This piece joins a timer's mainspring to its shaft and stops the shaft at both ends of its travel. Datum: the shaft's axis, z = 0 on the frame's front face, angles anticlockwise with the timer at zero.

- Shaft: 4 mm, with flats 1.0 mm from the axis at 0° and 1.5 mm at 180°, from z = 0.15 forwards.
- Spring: 0.2 × 2 mm strip at z = 1.25 to 3.25, coils from radius 4.6 to 15.4. Its inner hook is bent to 0.8 mm inside radius. It gives 14.3 N mm and must not climb out.
- Frame: a collar of inside radius 4.9 up to z = 1.0, and a lug at radius 22 to 27, 20° to 24.5°, up to z = 4.7.
- Travel: 3° anticlockwise and 348° clockwise from zero.
- A display hub, radius 5.2, slides 1.1 mm along the shaft from z = 5.1. Two opposite slots, 1.76 wide from radius 3.6, take its drive; film lies above z = 6.91.
- A case floor lies at z = 5.2 beyond radius 5.6.

Abuse load: 0.3 N m. Yearly need: 200,000.

Four jobs fall on one axis, so I make one acetal moulding of them.

The core, 9 mm across, passes inside the frame's collar. Its slot has a rounded edge of 0.8 mm for the spring's hook to bear on. Above it a flange 1.2 mm thick covers the coils out to radius 15.4.

The stop arm grows from that flange. The travel is 351 degrees and the lug takes 4.5, so 4.5 are left for the arm. It reaches radius 23.8 and overlaps the lug by 1.8 mm. At 0.3 N m the contact force is 300 / 22.9 = 13.1 N. The arm's narrow end, 1.7 × 1.2 mm, then bends at about 27 MPa, which acetal stands. Behind that end it widens quickly.

Two lugs, 1.2 × 1.6 mm and 2.2 mm high, drive the display hub and let it slide. The bore copies the unlike flats with 0.02 mm of interference, so it goes on only one way round.

The model, in OpenSCAD:

```openscad
/* Spring arbor. Here z = 0 is the flange's underside, 3.5 mm in front of the frame's front face. */

$fn = 96;

PLATE = 1.5; // thickness of the frame
TRAVEL = 348;
OVERRUN = 3; // the shaft runs so far past zero
DRIVER_AT = 4.4; // two lugs of the spring arbor, on which the hub floats
DRIVER_SIZE = [1.2, 1.6, 2.2];
FRONT_Z = 26;
END_PLAY = 0.15;
PUSH = 0.02;
SHAFT_R = 2;
SHAFT_FLAT = 1.5;
DEEP_FLAT = 1;
STOP_R = 22;
STOP_L = 1.8;
STOP_T = 1.2;
STOP_ANGLE = 20;
STRIP = 0.2;
COIL_PITCH = 0.6;
CORE_R = 4.5;
HOOK_R = 0.9;
MAIN_TURNS = 18;
MAIN_W = 2;
BARREL_T = 1.1;
eps = 0.01;

function polar(radius, angle) = radius * [cos(angle), sin(angle)];

DECK_Z = FRONT_Z + PLATE;
SPRING_Z = DECK_Z + BARREL_T + END_PLAY;
STOP_Z = SPRING_Z + MAIN_W + 0.25;
STOP_W = (360 - TRAVEL - OVERRUN) / 2;

// A bore, with so much play, for the shaft's front end, whose unlike flats fit one way only.
module two_flats(on_round, on_flats) {
    radius = SHAFT_R + on_round;
    deep = DEEP_FLAT + on_flats;
    flat = SHAFT_FLAT + on_flats;
    intersection() {
        circle(r = radius);
        translate([-flat, -radius - 1])
            square([flat + deep, 2 * radius + 2]);
    }
}

// The slot for a spring's hook, about the middle of its bend; the hook lies along -x and bears on the round edge.
module hook_slot(x) {
    width = 2 * HOOK_R - STRIP;
    translate([x, 0])
        difference() {
            translate([0.25, -1])
                square([2.3, 2], center = true);
            hull()
                for (end = [-4, 0])
                    translate([end, 0])
                        circle(d = width);
        }
}

function coil_r(turns) = CORE_R + STRIP / 2 + turns * COIL_PITCH;

core = STOP_Z - DECK_Z - END_PLAY;
half = STOP_W / 2;
way = STOP_ANGLE - OVERRUN - half;

module spring_core() {
    translate([0, 0, -core])
        linear_extrude(core + eps)
            difference() {
                circle(r = CORE_R);
                hook_slot(coil_r(0) - HOOK_R);
            }
}

side = [[coil_r(MAIN_TURNS) - 1, 20], [STOP_R - 0.3, half], [STOP_R + STOP_L, half]];

module stop() {
    polygon(concat(
        [for (p = side) polar(p[0], way - p[1])],
        [for (i = [len(side) - 1 : -1 : 0]) polar(side[i][0], way + side[i][1])]
    ));
}

module drivers() {
    for (x = [DRIVER_AT, -DRIVER_AT])
        translate([x - DRIVER_SIZE[0] / 2, -DRIVER_SIZE[1] / 2, STOP_T - eps])
            cube(DRIVER_SIZE + [0, 0, eps]);
}

difference() {
    union() {
        linear_extrude(STOP_T) {
            circle(r = coil_r(MAIN_TURNS));
            stop();
        }
        spring_core();
        drivers();
    }
    translate([0, 0, -core - eps])
        linear_extrude(core + STOP_T + 2 * eps)
            two_flats(-PUSH, -PUSH);
}
```
